- Moving half of a drone's front arm hinge. The same piece must serve left and right; one side uses it upside down.
- Datum: fold station on the open arm's centre line; x outward, y toward the folding side, mm.
- Fixed clevis: cheeks 34.2 apart; a side wall whose end, at x 8, y −18 to −12.5, stops the open arm; a floor edge at (−26.8, 18) that stops it at 145°.
- Pivot at (0, 9): a 6 mm pin above and another below, in flanged bushes 8 outside, 8 long, flange 12 × 1.
- Lock: a 60° cone, 8 across at the face and 4 deep, rises at (11, 0). It must hold the arm open and folded.
- Arm tube: eight-sided, 31 across inside, begins at x 44; an M4 screw enters its +y side at x 64.
- Five leads pass along the axis in a 17 mm sleeve and bend at the pivot.
- Load: 225 N upward at x 345.
- 200 a year.

The leads have to bend where the arm does, so nothing may cross the middle of the hinge. The inner end is therefore a fork: two ears 8 mm thick with 18 mm between them, each with its own bush. A 17 mm bore continues outward.

The load gives 78 N m at the pivot, a push and a pull of 2.8 kN on the pins. I mill it from 7075.

A notch in one flank leaves a flat at x 8, which meets the clevis wall. The lock seats are cones 8.2 mm wide, set 0.1 mm aside so that the knob wedges the arm against its stop. The second seat, near (−14, 10), comes over the knob at 145°. All seats are cut above and below, which lets one piece serve both sides.

The outer 40 mm is a plug 30.7 mm across. It leaves 0.15 mm all round for glue, and the screw backs up the bond.

The part in CadQuery (millimetres):

```python
"""Front fold tongue."""

import math
import cadquery as cq

LEAD_IN = 0.5
CORNER = 4.2  # inside corners left by an 8 mm cutter
ARM = 34  # across the flats of the eight-cornered section
ARM_BEVEL = 8
TUBE_WALL = 1.5
FOLD_ANGLES = {"front": 145, "rear": 75}  # the front arms lie along the flanks, the rear ones side by side behind the tail
PIVOT_Y = 9
BUSH = (6, 8, 8, 12, 1)  # bore, outside, length, flange, flange thickness
BUSH_SEAT = 0.95  # the flange stands just proud of the tongue
STOP_X = 8  # the end of the clevis's side wall stops an open arm
SPIGOT_BORE = 17
EAR_R, EAR_GAP, EAR_NOTCH_Y = 21, 18, -12  # the notch clears the side wall's end
TONGUE_END, TONGUE_BORE = 44, SPIGOT_BORE
TONGUE_BEVEL_X = 15
PLUG_LENGTH, PLUG_GAP = 40, 0.15  # the glue line takes up the scatter of the drawn tube
LOCK_X = 11
LOCK_CONE = (8, 4, 60)  # the knob's tip: diameter at the tongue's face, depth, angle
LOCK_OFFSET = 0.1  # each seat is so much wider and set aside, so that the cone wedges the tongue against its stop


def arm_bevel(start, end, y, z):
    """What a bevel takes from the edge (y, z) of an arm; it runs out in a cone at start."""
    reach = ARM_BEVEL + LEAD_IN
    tip_y, tip_z, rise = y * (ARM / 2 + LEAD_IN), z * (ARM / 2 - reach), reach + 1
    cone = cq.Solid.makeCone(0, rise, rise, cq.Vector(start, tip_y, tip_z), cq.Vector(0, 0, z))
    return (
        cq.Workplane("YZ", origin=(start, 0, 0))
        .polyline([(tip_y, tip_z), (tip_y - rise, tip_z + z * rise), (tip_y + rise, tip_z + z * rise)])
        .close()
        .extrude(end - start)
        .union(cq.Workplane(obj=cone))
    )


CONE_SLOPE = math.tan(math.radians(LOCK_CONE[2] / 2))
SEAT_R = LOCK_CONE[0] / 2 + LOCK_OFFSET


def about_pivot(radius, angle):
    return radius * math.cos(math.radians(angle)), radius * math.sin(math.radians(angle)) + PIVOT_Y


def lock_seats(end):
    """Where the knob finds the tongue of the open and of the folded arm."""
    radius, angle = math.hypot(LOCK_X, PIVOT_Y), -math.degrees(math.atan2(PIVOT_Y, LOCK_X))
    aside = math.degrees(LOCK_OFFSET / radius)
    return [about_pivot(radius, angle + aside), about_pivot(radius, angle - FOLD_ANGLES[end] - aside)]


end = "front"

a, length = ARM / 2, TONGUE_END + PLUG_LENGTH

# ears and body
body = cq.Workplane("XY", origin=(STOP_X - CORNER, 0, 0)).box(
    TONGUE_END - STOP_X + CORNER, ARM, ARM, centered=(False, True, True)
)
notch = (
    cq.Workplane("XY", origin=(STOP_X - CORNER, EAR_NOTCH_Y - ARM / 2, 0))
    .slot2D(ARM + 2 * CORNER, 2 * CORNER, 90)
    .extrude(ARM, both=True)
)
tongue = (
    cq.Workplane("XY", origin=(0, PIVOT_Y, 0))
    .circle(EAR_R)
    .extrude(a, both=True)
    .intersect(cq.Workplane("XY").box(2 * TONGUE_END, ARM, ARM))
    .union(body)
    .cut(notch)
)
for z in (-1, 1):
    tongue = tongue.cut(arm_bevel(TONGUE_BEVEL_X, TONGUE_END + 1, 1, z))
    tongue = tongue.cut(arm_bevel(STOP_X, TONGUE_END + 1, -1, z))

# plug for the tube
grow = -TUBE_WALL - PLUG_GAP
plug = (
    cq.Workplane("YZ", origin=(TONGUE_END, 0, 0))
    .rect(ARM + 2 * grow, ARM + 2 * grow)
    .extrude(PLUG_LENGTH)
    .edges("|X")
    .chamfer(ARM_BEVEL + grow * (2 - math.sqrt(2)))
    .faces(">X")
    .edges()
    .chamfer(LEAD_IN)
)
tongue = tongue.union(plug)

# gap between the ears
fork = (
    cq.Workplane("XY", origin=(-ARM, 0, 0))
    .box(ARM + STOP_X, 2 * ARM, EAR_GAP, centered=(False, True, True))
    .edges("|Y and >X")
    .fillet(CORNER)
)
tongue = tongue.cut(fork)

# bore, bush seats and lock seats
tongue = tongue.copyWorkplane(cq.Workplane("YZ", origin=(length, 0, 0))).hole(TONGUE_BORE, length)
for plane, z in (("YX", -1), ("XY", 1)):
    tongue = tongue.copyWorkplane(cq.Workplane(plane, origin=(0, PIVOT_Y, z * a))).cboreHole(
        BUSH[1], BUSH[3] + 0.4, BUSH_SEAT, a
    )
    for x, y in lock_seats(end):
        seat = cq.Solid.makeCone(SEAT_R, 0, SEAT_R / CONE_SLOPE, cq.Vector(x, y, z * a), cq.Vector(0, 0, -z))
        tongue = tongue.cut(cq.Workplane(obj=seat))

# cross hole in the plug
tongue = tongue.copyWorkplane(cq.Workplane("ZX", origin=(TONGUE_END + PLUG_LENGTH / 2, a, 0))).hole(4, a)

result = tongue
```
